The motor of a vacuum pump hangs in line behind the pump's housing, and this part joins them. Places are x/y in mm from the shaft axis, seen from the front.

- Housing, in front: M6 threads ±75/105 and ±75/−80; Ø6 dowels ±75/−10; an air hole at −45.5/78 with its O-ring. Its side covers make it 170 wide, from y −97 to 117.
- Shafts: the pump's ends 18 ahead of the housing joint. An elastic jaw coupling, Ø40, needs 16 between shaft ends.
- Motor: IEC 80 B14, spigot Ø80, four M6 on Ø100 at 45°, shaft 40 long; 12.4 kg, 237 long, 12.8 N m at starting. It is bolted on before the housing is joined.
- Behind: an M10×1 hollow bolt brings air at −45.5/78; a lifting plate on two M8 screws at ±16/107 pulls with up to 800 N.

Room air, 12 to 40 °C. Make 3,000 a year.

Shaft ends fix the length: 16 − 18 + 40 = 38 mm from housing to motor face. The rest is a shallow tray, as wide as the covered housing, with a 124 mm bell behind it for the motor.

At 3,000 a year a die pays for itself, and A380 keeps the part light. Die casting asks for even walls and draft, so the tray is hollow from the front, with 4 mm sides, a 5 mm back and bosses only where screws, dowels and the air passage go.

The bell is 114 mm wide inside. The motor's screw heads reach 100 + 10 = 110 mm, so they fit and are tightened from the front. The housing screws stand outside the bell, in pockets open to the rear, and can be reached with the motor in place. They clamp 8 mm of metal.

The motor's weight, taken at half its length, gives 122 × (0.119 + 0.038) = 19 N m at the housing joint. Over screw rows 185 mm apart that is 52 N a screw. Dowel holes of 6.1 mm slip on easily; the elastic coupling takes up the play.

The model, in FreeCAD:

```python
"""Motor adaptor."""

import math

import FreeCAD as App
import Part
from FreeCAD import Vector

DIE_STOCK = 0.6
CAST_R = 1
FRONT = Vector(0, 0, 1)
BACK = Vector(0, 0, -1)
SIDES = (-1, 1)
TOP = 118
FLANGE_W = 174
LUG_T = 8
BOX_SCREWS = [(s * 75, v) for v in (105, -80) for s in SIDES]
SEAT_V = 117
HOUSING_W = 150
HOUSING_LOW = -97
PORT_X = 45.5
BANJO_V = 78
ADAPTOR_SCREWS, ADAPTOR_DOWELS = BOX_SCREWS, [(s * HOUSING_W / 2, -10) for s in SIDES]
BAND_L, BAND_W, BAND_R, BAND_WALL, ADAPTOR_L, BELL_D, BELL_T = 23, 170, 10, 4, 38, 124, 6
EYE_SCREWS = [(s * 16, 107) for s in SIDES]
DOWEL_D = 6
DOWEL_SLIP = 0.1
MOTOR_SPIGOT = 80
MOTOR_BOLTS = 100


def level(points, w):
    return [(*p, w) for p in points]


BANJO_AT = (-PORT_X, BANJO_V)
MOTOR_SCREWS = [(MOTOR_BOLTS / 2 * math.cos(math.radians(a)), MOTOR_BOLTS / 2 * math.sin(math.radians(a)))
                for a in (45, 135, 225, 315)]
ADAPTOR_POCKETS = level(ADAPTOR_SCREWS, -LUG_T) + level(ADAPTOR_DOWELS, -12.5)


def core_size(d, pitch):
    """The tap drill, to a tenth."""
    return round(d - pitch + 0.001, 1)


def drill(part, places, along, d, depth, pitch=0, thread=0):
    for p in places:
        size = core_size(d, pitch) if pitch else d
        part = part.cut(Part.makeCylinder(size / 2, depth, Vector(*p), along))
        if pitch:
            part = part.cut(Part.makeCylinder(d / 2, thread, Vector(*p), along))
    return part


def arc(u, v, radius, start, end):
    """Three points on an arc, angles in degrees."""
    angles = [math.radians(a) for a in (start, (start + end) / 2, end)]
    return [(u + radius * math.cos(a), v + radius * math.sin(a)) for a in angles]


def rise(height, radius):
    """The angle at which an arc reaches a height above its centre."""
    return math.degrees(math.asin(height / radius))


def outline(half, w):
    """A symmetrical closed wire from the corners of its right half, bottom to top."""
    corners = half + [[(-u, v) for u, v in reversed(corner)] for corner in reversed(half)]
    edges = []
    for corner, following in zip(corners, corners[1:] + corners[:1]):
        points = [Vector(u, v, w) for u, v in corner]
        if len(points) == 3:
            edges.append(Part.Arc(*points).toShape())
        edges.append(Part.LineSegment(points[-1], Vector(*following[0], w)).toShape())
    return Part.Wire(edges)


def band_outline(w, inset):
    """The outside of the band, drawn in by its draft."""
    return outline([
        arc(BAND_W / 2 - 4, HOUSING_LOW + 4, 4 - inset, -90, 0),
        arc(BAND_W / 2 - BAND_R, SEAT_V + 0.5 - BAND_R, BAND_R - inset, 0, 90),
    ], w)


def hollow_outline(w, inset):
    """The hollow round the bosses on the walls, drawn in by its draft."""
    wall = BAND_W / 2 - BAND_WALL
    low, high = HOUSING_LOW + BAND_WALL, SEAT_V - BAND_WALL
    upper, lower, middle = BOX_SCREWS[1][1], BOX_SCREWS[-1][1], ADAPTOR_DOWELS[1][1]
    eye_u, eye_v = EYE_SCREWS[1]
    boss_u = HOUSING_W / 2 - 6  # centre of the R3 corners of an 18 mm square boss
    boss_r, eye_r = 3 + inset, 7.5 + inset
    eye_angle = rise(high - inset - eye_v, eye_r)
    return outline([
        arc(wall - 6, low + 6, 6 - inset, -90, rise(lower - 9 - inset - low - 6, 6 - inset)),
        arc(boss_u, lower - 6, boss_r, -90, -180),
        arc(boss_u, lower + 6, boss_r, 180, 90),
        [(wall - inset, lower + 9 + inset)],
        [(wall - inset, middle - 9 - inset)],
        arc(boss_u, middle - 6, boss_r, -90, -180),
        arc(boss_u, middle + 6, boss_r, 180, 90),
        [(wall - inset, middle + 9 + inset)],
        [(wall - inset, upper - 9 - inset)],
        arc(boss_u, upper - 6, boss_r, -90, -180),
        arc(boss_u, upper + 6, boss_r, 180, 180 - rise(high - inset - upper - 6, boss_r)),
        arc(eye_u, eye_v, eye_r, eye_angle, -180 - eye_angle),
    ], w)


def floor_edges(part, w):
    """All edges at a level."""
    return [e for e in part.Edges if abs(e.CenterOfMass.z - w) < 0.01]


def adaptor_casting():
    band_draft = (BAND_L + DIE_STOCK) * math.tan(math.radians(1))
    casting = Part.makeLoft([band_outline(DIE_STOCK, 0), band_outline(-BAND_L, band_draft)], True, True)
    bell_l = ADAPTOR_L + DIE_STOCK - BAND_L
    casting = casting.fuse(Part.makeCone(BELL_D / 2 - 0.5, BELL_D / 2, bell_l, Vector(0, 0, -BAND_L - bell_l)))
    banjo_l = 1 + DIE_STOCK
    casting = casting.fuse(Part.makeCone(8.5, 9, banjo_l, Vector(*BANJO_AT, -BAND_L - banjo_l)))

    # hollow, with bosses
    floor = BAND_WALL + 1 - BAND_L
    depth = DIE_STOCK - floor
    draft = depth * math.tan(math.radians(2.3))
    hollow = Part.makeLoft([hollow_outline(DIE_STOCK, 0), hollow_outline(floor, draft)], True, True)
    hollow = hollow.cut(Part.makeCone(8.5 + draft, 8.5, depth, Vector(*BANJO_AT, floor)))
    casting = casting.cut(hollow)
    casting = casting.makeFillet(CAST_R, floor_edges(casting, floor) + floor_edges(casting, -BAND_L))

    casting = casting.cut(Part.makeCone(BELL_D / 2 - 5, BELL_D / 2 - 4.3, 15, Vector(0, 0, BELL_T - ADAPTOR_L)))
    pocket_l = BAND_L - LUG_T
    for u, v, w in ADAPTOR_POCKETS:
        casting = casting.cut(Part.makeCone(6.2, 5.5, pocket_l, Vector(u, v, w - pocket_l)))
    return casting


adaptor = adaptor_casting()
adaptor = adaptor.common(Part.makeBox(FLANGE_W, 2 * TOP, ADAPTOR_L, Vector(-FLANGE_W / 2, -TOP, -ADAPTOR_L)))

# adaptor screws
adaptor = drill(adaptor, level(ADAPTOR_SCREWS, 0), BACK, 6.6, 10)
# dowels
adaptor = drill(adaptor, level(ADAPTOR_DOWELS, 0), BACK, DOWEL_D + DOWEL_SLIP, 9)
# motor screws
adaptor = drill(adaptor, level(MOTOR_SCREWS, BELL_T - ADAPTOR_L), BACK, 6.6, BELL_T + 1)
# motor register
adaptor = drill(adaptor, [(0, 0, BELL_T - ADAPTOR_L)], BACK, MOTOR_SPIGOT, BELL_T + 1)
# air passage
adaptor = drill(adaptor, level([BANJO_AT], 0), BACK, 5, 14)
# banjo seat
adaptor = drill(adaptor, level([BANJO_AT], -BAND_L - 2), FRONT, 20, 1)
# banjo M10x1
adaptor = drill(adaptor, level([BANJO_AT], -BAND_L - 1), FRONT, 10, 13, 1, 10)
# lifting plate screws
adaptor = drill(adaptor, level(EYE_SCREWS, -BAND_L), FRONT, 8, 18, 1.25, 15)

result = adaptor
Part.show(result)
```
